Right ear for a toy kitten's head, black like the head, 60,000 a year.

It sits on a smooth domed skull of ABS. Measured from the floor and the toy's mid-plane, the skull is 41 mm to the side at a height of 172 mm, 28 mm at 189 mm, and closes at 199 mm. The ear's root is centred 34.5 mm to the right and 181.5 mm up, and the ear leans about 30° outward, with its hollow facing forward and about 20° to the right. Take the skull's exact surface from the head's data.

The skull's two shells meet in a seam across the crown, 2 mm behind the centre of the ear's root. In that seam, 16.8 mm right of the middle and 196 mm up, is a slot of 1.9 × 5.6 mm for locating the ear. Its long side runs fore and aft, across the seam, and it leans 32° to the right of upright.

The ear is large, about 50 mm across at the root, and its tip may reach 220 mm above the floor. Children will pull it, and the 590 g toy may fall on it from 0.85 m.

An ear that children pull needs a broad joint. I cut the root to the skull's own surface with 0.05 mm of room, so the wall's whole edge can be bonded with solvent. ABS allows that, and moulds with a good gloss.

A tab on the root enters the slot in the seam and sets the ear's place while the bond cures. It is 1.7 × 5 mm at its root and tapers to 1.1 × 4.4 mm, so it finds the slot easily. It doesn't set the angle: at the skin it is 1.56 mm thick in a slot of 1.9 mm, so the ear can turn about 4° each way, which is 3 mm at the far end of the root. A nest must hold ear and head in line until the bond has cured.

The form is an open scoop, not a solid: the wall is 2.8 mm at the rim and 2.4 mm behind it, which keeps thick sections and sink marks away. Falls are still to be tested. The rim is rounded by 1.1 mm, because it is the edge that hands and floors meet. A step of 0.4 mm runs round the back, 2.5 mm behind the ear's middle plane.

The scoop opens along the mould's pull. The root and its tab face across it, so they need a slide.

The model, in CadQuery:

```python
"""Ear right, drawn about the centre of its root: X runs across it, Y toward its tip, Z out of its hollow."""

import math
import cadquery as cq

HEAD_SEAM = 57.5
HEAD = ((105, 14, 20, 19, 0), (115, 32, 35, 32, 0), (126, 45, 44, 36, 3.5), (137, 50, 50, 35.5, 9), (146, 50.5, 52, 33.5, 11),
        (152, 50, 53, 32.5, 10.5), (157, 47.5, 54, 32.5, 0), (172, 41.5, 53, 31.5, 0), (189, 30.5, 42, 26, 0), (199, 14, 24, 12, 0))
FACE = cq.Location(cq.Plane.named("YZ", (HEAD_SEAM, 0, 0)))  # X to the kitten's left, Y up, Z forward
EAR_ROWS = ((-22, 26, 22), (-12, 26, 22.5), (2, 25.5, 23.5), (16, 21.5, 19.5), (32, 14, 12), (43.5, 6.7, 5.6))
EAR_AT, EAR_YAW, EAR_SPLAY, EAR_PITCH, EAR_WALL, EAR_RIM = (59.5, 34.5, 181.5), 24, 31, 8, 2.8, 1.2
EAR_SEAM, EAR_STEP = 2.5, 0.4
EAR_TAB = cq.Location((-16.8, 196, 0), (0, 0, 1), 32) * cq.Location((0, 0, 0), (1, 0, 0), -90)  # in the face's frame
EAR_TAB_L, EAR_TAB_T = 5, 1.7


def blend(rows, u):
    """The row at u, 0 to 1, on the cubic B-spline that has these control rows."""
    spans = len(rows) - 3
    knots, k = [0, 0, 0, *range(spans + 1), spans, spans, spans], min(int(u * spans), spans - 1)
    near = list(rows[k:k + 4])
    for level in (1, 2, 3):
        for j in range(3, level - 1, -1):
            f = (u * spans - knots[k + j]) / (knots[k + j + 4 - level] - knots[k + j])
            near[j] = [a + (b - a) * f for a, b in zip(near[j - 1], near[j])]
    return near[3]


def spot(rows, u, t):
    """A point of the skin: the section at u stands on the rung between two lines in XY, and t runs round it."""
    xa, ya, xb, yb, above, below, full, ridge = blend(rows, u)
    f, s = 1 + full / 100 * math.sin(2 * t) ** 2, math.sin(t)
    c = f * math.cos(t) / 2
    return cq.Vector((xa + xb) / 2 + (xa - xb) * c, (ya + yb) / 2 + (ya - yb) * c, above * s * f + ridge * s ** 12 if s > 0 else below * s * f)


def ladder(rows, count, around, start=True, end=True):
    """A skin's form: control rows (xa, ya, xb, yb, above, below, fullness, ridge) with line a on the left, each end domed or open, and its net of sections."""
    pole = lambda r: ((r[0] + r[2]) / 2, (r[1] + r[3]) / 2) * 2 + (0, 0, r[6], 0)
    return tuple([pole(rows[0])] * start + list(rows) + [pole(rows[-1])] * end), count, around


def net(form):
    """Rings of points with their outward normals, closer toward the ends. A ring starts on the crown below."""
    rows, count, around = form
    fine = [k / 400 for k in range(401) if spot(rows, k / 400, math.pi / 2).z > 0.6]
    rails = [[spot(rows, u, t * math.pi / 2) for t in range(3)] for u in fine]
    run = [0]
    for a, b in zip(rails, rails[1:]):
        run.append(run[-1] + sum((p - q).Length for p, q in zip(a, b)))
    rings, e = [], 1e-4
    for k in range(count):
        step = k / (count - 1)
        s = run[-1] * (step - 0.08 * math.sin(2 * math.pi * step))
        i = min(sum(r <= s for r in run) - 1, len(run) - 2)
        u = fine[i] + (fine[i + 1] - fine[i]) * (s - run[i]) / (run[i + 1] - run[i])
        turns = [2 * math.pi * (j / around - 0.25) for j in range(around)]
        rings.append([(spot(rows, u, t), (spot(rows, u, t + e) - spot(rows, u, t - e)).cross(spot(rows, u + e, t) - spot(rows, u - e, t)).normalized()) for t in turns])
    return rings


def sections(form, inset):
    """The net's rings, set in square to the skin; the first and the last are flat."""
    rings, quarter = [[point - out * inset for point, out in ring] for ring in net(form)], form[2] // 4
    for ring in (rings[0], rings[-1]):
        flat = cq.Plane(ring[quarter], normal=(ring[quarter] - ring[-quarter]).cross(cq.Vector(0, 0, 1)))
        ring[:] = [p.projectToPlane(flat) for p in ring]
    return rings


def skin(form, inset=0, side=1):
    """The lofted solid, set in by inset. It is closed by flats on the crown that a half shell of this side discards."""
    wires = []
    for ring in sections(form, inset):
        ring = [cq.Vector(p.x, p.y, p.z * side) for p in ring]
        wires.append(cq.Wire.assembleEdges([
            cq.Edge.makeSpline(ring[1:], parameters=list(range(1, len(ring)))),
            cq.Edge.makeLine(ring[-1], ring[0]),
            cq.Edge.makeLine(ring[0], ring[1]),
        ]))
    return cq.Solid.makeLoft(wires)


EAR_FORM = ladder([(-w, y, w, y, deep, deep, 0, 0) for y, w, deep in EAR_ROWS], 20, 20, start=False)
HEAD_FORM = ladder([(-w, y, w, y, front, back, 2, muzzle) for y, w, back, front, muzzle in HEAD], 40, 40)


def ear_place():
    """The ear's frame: X across it, Y toward its tip, Z out of its hollow."""
    x, y, z = EAR_AT
    return (cq.Location((x, -y, z), (0, 0, 1), -EAR_YAW)
            * cq.Location((0, 0, 0), (1, 0, 0), EAR_SPLAY)
            * cq.Location((0, 0, 0), (0, 1, 0), EAR_PITCH)
            * cq.Location(cq.Plane.named("YZ")))


def ear_seat():
    """The head under the right ear, in the ear's frame."""
    return skin(HEAD_FORM, -0.05).moved(ear_place().inverse * FACE)


def ear_tab():
    """The tab in the head's seam, in the ear's frame; it narrows toward its tip."""
    z0, z1, draft = -2.4, 0.7, 5.5
    grow = (z1 - z0) * math.tan(math.radians(draft))
    tab = (
        cq.Workplane(cq.Plane((0, 0, z1), (1, 0, 0), (0, 0, -1)))
        .rect(EAR_TAB_T - 0.6 + 2 * grow, EAR_TAB_L - 0.6 + 2 * grow)
        .extrude(z1 - z0, taper=draft)
    )
    return tab.val().moved(ear_place().inverse * FACE * EAR_TAB)


def ear():
    """A scoop with a rounded, raised rim; its root sits on the head, with a tab in the head's seam."""
    room = (
        cq.Workplane("XY")
        .box(80, 80, 40 + EAR_RIM, centered=(True, False, False))
        .translate((0, EAR_ROWS[0][0] + 1, -40))
    )
    step = (
        cq.Workplane("XY")
        .box(80, 100, 40 - EAR_SEAM, centered=(True, False, False))
        .translate((0, -40, -40))
        .cut(cq.Workplane(obj=skin(EAR_FORM, EAR_STEP, -1)))
    )
    return (
        cq.Workplane(obj=skin(EAR_FORM, 0, -1))
        .intersect(room)
        .cut(cq.Workplane(obj=skin(EAR_FORM, EAR_WALL, -1)))
        .faces(">Z").edges().filter(lambda e: e.Length() > 10)
        .fillet(EAR_RIM - 0.1)
        .cut(step)
        .cut(cq.Workplane(obj=ear_seat()))
        .union(cq.Workplane(obj=ear_tab()))
    )


result = ear()
```
